Two M4 screws fix a plastic switch body to a machine frame. This part lies under their heads and protects the plastic. Datum: front face of the body x = 0, mid-width y = 0, top of the body z = 0 (mm).
- Screws at x 12.5, y ±9, heads Ø8, tightened to 2 N m. The body has 4.4 wide slots for them, 2.6 between end centres, along x, each widened towards the middle by a Ø4.4 round at x 12.5, y ±8.4.
- The body is 25 wide. Its top is sunk 0.8 deep under the part, with 0.15 play round the outline, and has a pocket there at x 6.8 to 8.8, y ±2.5. Nothing may stand above z = 0.
- A cover lies on the body behind x 17.5. Its nose reaches forward between the screws, 12.6 wide at x 17.5 and 6.2 wide at x 9.7.
- The part must stay on the body before the screws are fitted. The plastic at x 4 to 6, y ±3, may be slit 5 deep.
- Washed often; fingers touch it.
- 30,000 needed yearly.

At 2 N m an M4 screw pulls about 2 / (0.2 x 0.004) = 2,500 N. Its head alone has some 21 mm² beside the slot, which would put about 120 MPa on the plastic. One plate under both screws, as wide as the body, gives about 70 mm² each, or 36 MPa if the load spreads evenly.

I stamp it from 0.8 mm stainless 304, which stands washing. A tapered notch clears the cover's nose by about 0.4 mm, and the rear edge stops at x = 17.2, short of the cover.

To hold the plate before the screws go in, a tab 5.4 mm wide is bent down at the front, 4.4 mm deep. Barbs of 0.3 mm on its edges grip the slit, which is 5.6 mm wide, so that each side bites 0.2 mm. The bend has an inside radius of one thickness, and reliefs 1 mm wide run past it on both sides. The corners are rounded for the fingers.

The part in CadQuery (millimetres):

```python
"""Mounting plate. z = 0 is its top."""

import cadquery as cq

SIDES = (-1, 1)
WIDTH = 25
FIX_X, FIX_Y, FIX_D, FIX_SLOT, LOBE_Y = 12.5, 9, 4.4, 2.6, 8.4  # for two M4 screws at 18 mm centres
PLATE_T, PLATE_X0, PLATE_KNEE, PLATE_X1, PLATE_FRONT_W = 0.8, 4.3, 8.2, 17.2, 12.6
NOTCH_X, NOTCH_W0, NOTCH_W1 = 9.2, 7, 13.2
TAB_W = 5.4
RELIEF_W, RELIEF_L = 1, 2  # the reliefs reach past the bend
TAB_L = 4.4
BARB_L = 1.4
BARB_H = 0.3


def mirrored(half):
    """The corners of an outline that is symmetric about the x axis, anticlockwise."""
    return [(x, -y) for x, y in half] + half[::-1]


def barbs(width):
    """The barbed end of a tab of this width; x = 0 is its tip."""
    return mirrored([(0, width / 2), (BARB_L - 0.2, width / 2 + BARB_H), (BARB_L, width / 2 + BARB_H)])


PLATE_OUTLINE = mirrored([(PLATE_X0, PLATE_FRONT_W / 2), (PLATE_KNEE, WIDTH / 2), (PLATE_X1, WIDTH / 2),
                          (PLATE_X1, NOTCH_W1 / 2), (NOTCH_X, NOTCH_W0 / 2)])


def angle_section(flat, leg, t):
    """A strip along +x under z = 0, bent down at x = PLATE_X0 on an inside radius of its thickness."""
    return (
        cq.Workplane("XZ", origin=(PLATE_X0, 0, 0))
        .moveTo(0, -leg)
        .lineTo(t, -leg)
        .lineTo(t, -2 * t)
        .tangentArcPoint((2 * t, -t), relative=False)
        .lineTo(flat, -t)
        .lineTo(flat, 0)
        .lineTo(2 * t, 0)
        .tangentArcPoint((0, -2 * t), relative=False)
        .close()
    )


def plate_plan():
    """The flat part of the mounting plate, up to the root of the tab."""
    root_x = PLATE_X0 + 2 * PLATE_T
    return (
        cq.Workplane("XY")
        .polyline(PLATE_OUTLINE)
        .close()
        .extrude(-PLATE_T)
        .edges("|Z")
        .fillet(0.5)
        .faces(">Z")
        .workplane(origin=(0, 0, 0))
        .pushPoints([(PLATE_X0, s * (TAB_W + RELIEF_W) / 2) for s in SIDES])
        .slot2D(2 * RELIEF_L, RELIEF_W)
        .cutThruAll()
        .moveTo(root_x / 2, 0)
        .rect(root_x, TAB_W + RELIEF_W)
        .cutThruAll()
        .pushPoints([(FIX_X, s * FIX_Y) for s in SIDES])
        .slot2D(FIX_SLOT + FIX_D, FIX_D)
        .cutThruAll()
        .pushPoints([(FIX_X, s * LOBE_Y) for s in SIDES])
        .circle(FIX_D / 2)
        .cutThruAll()
    )


tab = angle_section(RELIEF_L, TAB_L, PLATE_T).extrude(TAB_W / 2, both=True)
barbed_end = (
    cq.Workplane(cq.Plane(origin=(PLATE_X0, 0, -TAB_L), xDir=(0, 0, 1), normal=(1, 0, 0)))
    .polyline(barbs(TAB_W))
    .close()
    .extrude(PLATE_T)
)
plate = plate_plan().union(tab).union(barbed_end)

result = plate
```
